Hollow shaft for an encoder that rides on a motor's tail at up to 3000 rpm. It carries the glass code disc, which must run true to the bearings.

Datum: axis and the front face, which butts on the motor shaft; z to the rear.
- Motor stub: 7.99 across, 7 long, with an M4 thread in its end.
- Two 6801 bearings, bore 12, z = 0 to 11, bonded on. A fixed hole of 18 surrounds the axis up to z = 13.2.
- Disc: 46 across, 1 thick, bore 12.4, front face at z = 16.5. It is centred optically, then glued.
- Detector board: nearest edge 13 from the axis.
- Circuit board from z = 24.2 to 25.8, with an 11 mm hole.

The fitter sets the shaft's angle to the magnets and must hold it from behind the circuit board while it is fastened. 5,000 a year.

Everything here is round and must run true, so it is turned from 303 stainless bar. The journal and the stub's bore are cut in one chucking, and the disc's seat is then trued to the journal.

The journal is 11.98, which leaves a thin gap for the bonding compound. A 14.5 shoulder at z = 11 stops the rear bearing and clears the 18 hole. The disc rests on a flange 20 across, 3 clear of the detector board. A 12 nose leaves the disc 0.2 all round for optical centring.

An 8 bore takes the stub, 1 deeper than the stub is long, so the front face seats first. From there a 4.5 hole runs to the rear for one central M4 screw.

The neck is 10 across, 0.5 clear of the circuit board's hole, and ends at z = 31. Its last 3 has two flats, 8 apart, for a spanner. They leave 1.75 of wall beside the screw.

CAD program (CadQuery, mm):

```python
"""Encoder shaft."""

import cadquery as cq

CLEAR = {2: 2.2, 2.5: 2.7, 3: 3.4, 4: 4.5, 5: 5.5, 8: 9}
GLUE_GAP = 0.02
FLANGE_T = 12
FRAME_AT = FLANGE_T
FRAME_L = 121
STUB_D = 8
STUB_L = 7
REAR_AT, REAR_T = FRAME_AT + FRAME_L, 6
POST_H = 4.5
COVER_AT = REAR_AT + REAR_T
MOUNT_AT, MOUNT_T = COVER_AT + POST_H, 0.3
ENCODER_AT, ENCODER_BEARING, BEARING_GAP = MOUNT_AT + MOUNT_T, (12, 21, 5), 1  # 6801
BEARING_PAIR = 2 * ENCODER_BEARING[2] + BEARING_GAP
HOUSING_L = 13.2
DECK_AT = ENCODER_AT + HOUSING_L
DISC_AT = DECK_AT + 3.3
HUB_SHOULDER_D, HUB_FLANGE_D, HUB_FLANGE_T, HUB_NOSE_L = 14.5, 20, 1.5, 3
HUB_L, HUB_NECK_D, HUB_FLATS, HUB_FLATS_L = 31, 10, 8, 3  # with the rotor held on a pole by direct current, a spanner turns the hub to the edge of U, the encoder's first signal for the magnet poles, and holds it while its screw is tightened


def section(*points):
    """Half section through the axis, from (diameter, z) points."""
    return cq.Workplane("XZ").polyline([(d / 2, z) for d, z in points]).close()


HUB_SEAT, HUB_JOURNAL_D, HUB_NOSE_D = DISC_AT - ENCODER_AT, ENCODER_BEARING[0] - GLUE_GAP, 12
HUB_FRONT = [(HUB_JOURNAL_D - 0.6, 0), (HUB_JOURNAL_D, 0.3), (HUB_JOURNAL_D, BEARING_PAIR), (HUB_SHOULDER_D, BEARING_PAIR),
             (HUB_SHOULDER_D, HUB_SEAT - HUB_FLANGE_T), (HUB_FLANGE_D, HUB_SEAT - HUB_FLANGE_T)]
HUB_BACK = [(HUB_NECK_D - 0.6, HUB_L), (HUB_NECK_D, HUB_L - 0.3), (HUB_NECK_D, HUB_SEAT + HUB_NOSE_L), (HUB_NOSE_D - 0.6, HUB_SEAT + HUB_NOSE_L), (HUB_NOSE_D, HUB_SEAT + HUB_NOSE_L - 0.3),
            (HUB_NOSE_D, HUB_SEAT), (HUB_FLANGE_D, HUB_SEAT)]
HUB_BORE = [(STUB_D + 0.6, 0), (STUB_D, 0.3), (STUB_D, STUB_L + 1), (CLEAR[4], STUB_L + 1)]

hub = (
    section(*HUB_FRONT, *HUB_BACK[::-1], (CLEAR[4], HUB_L), *HUB_BORE[::-1])
    .revolve(360, (0, 0, 0), (0, 1, 0))
    .copyWorkplane(cq.Workplane("XY", origin=(0, 0, HUB_L)))
    .rarray(HUB_FLATS + HUB_NECK_D, 1, 2, 1)
    .rect(HUB_NECK_D, HUB_NECK_D)
    .cutBlind(-HUB_FLATS_L)
)

result = hub
```
